The plate joins a robot's lifting saddle to the bar that carries two glue syringes. Users may later bolt other tools to it. Datum: x from the middle, z up from the bar's lower edge.
- Saddle behind: two ribs, 11 wide, at x ±44.5, from z 77 to 190. M5 threads at z 135.5 and 177.5, M4 at z 114.5 and 156.5.
- Bar in front: 34 high, fixed by four M4 screws from the front at x ±23.5, z 17 and 26.5.
- Behind the bar, two clamping screws with 9 mm washers stand 4.8 proud at z 21. They shift between x ±38.5 and ±75.
- Between the ribs, a cover that stays put while the saddle moves lies 2 behind the plate, from x -36 to 36.
- Payload 3 kg, 71 ahead of the plate's front.
- 600 wanted a year.

The bar hangs well below the saddle, so the plate is one flat piece, 100 wide and 190 high, milled from 8 mm 6061 plate.

The clamping screws' heads need room behind the bar. Two notches, 11 high, run from x 33 to the plate's edges. At its innermost place a washer starts at x 34, 1 mm clear, and the 4.8 mm heads stay within the plate's 8 mm.

The notches leave 66 mm of width, and the bar's threads take 8 of that. The payload bends that section with about 30 N x 75 mm = 2,250 N mm, which gives 3.6 MPa. The needles sag about 0.03 mm, always by the same amount, so touching them off removes it.

The saddle screws are counterbored and leave the front flat. Fourteen M4 and four M3 threads are spare for other tools. Their screws must end within the plate's 8 mm: longer ones would press on a rib or scrape the cover. Since the threads go right through, two set-ups do it all.

CAD program (CadQuery, mm):

```python
"""Tool plate. Here z is 302 at the bar's lower edge, and the plate's front lies at y 0."""

import cadquery as cq

CLEARANCE = {3: 3.4, 4: 4.5, 5: 5.5, 6: 6.6, 8: 9}
COUNTERBORE = {3: (6.5, 3.5), 4: (8, 4.5), 5: (9, 5.5), 6: (11, 7)}  # diameter, depth
SADDLE_W = 100
RISER_T = 11
RISER_Y = (SADDLE_W - RISER_T) / 2
PLATE_W, PLATE_T, PLATE_Z = 100, 8, (302, 492)
PLATE_SCREWS = {5: (479.5, 437.5), 4: (458.5, 416.5)}  # size: heights
PLATE_TAPS = {4: [(s * x, z) for s in (-1, 1) for x, z in ((32.5, 394), (30, 384), (32.5, 366), (30, 347))] + [(x, z) for x in (-19, RISER_Y) for z in (467, 445.5, 424)],
              3: [(-19, 488), (RISER_Y, 488), (-33, 477.5), (-21, 477.5)]}
BAR_SCREWS = [(x, z) for x in (-23.5, 23.5) for z in (319, 328.5)]
BAR_SLOT_Z = 323
LOCK_NOTCH = 33, 11, 4  # room in the tool plate for the lock screws' heads: start, width, radius
SIDES = -1, 1


def plate_outline():
    return cq.Workplane("XZ").moveTo(0, sum(PLATE_Z) / 2).rect(PLATE_W, PLATE_Z[1] - PLATE_Z[0])


start, width, radius = LOCK_NOTCH
plate = plate_outline().extrude(-PLATE_T).edges("|Y").fillet(1)
notches = (
    cq.Workplane("XZ")
    .pushPoints([(side * (start + PLATE_W) / 2, BAR_SLOT_Z) for side in SIDES])
    .rect(PLATE_W - start, width)
    .extrude(-PLATE_T)
    .edges("|Y")
    .fillet(radius)
)
plate = plate.cut(notches)
for size, heights in PLATE_SCREWS.items():
    points = [(side * RISER_Y, z) for z in heights for side in SIDES]
    plate = plate.pushPoints(points).cboreHole(CLEARANCE[size], *COUNTERBORE[size])
for size, points in PLATE_TAPS.items():
    plate = plate.pushPoints(points).hole(size)
plate = plate.pushPoints(BAR_SCREWS).hole(4)

result = plate
```
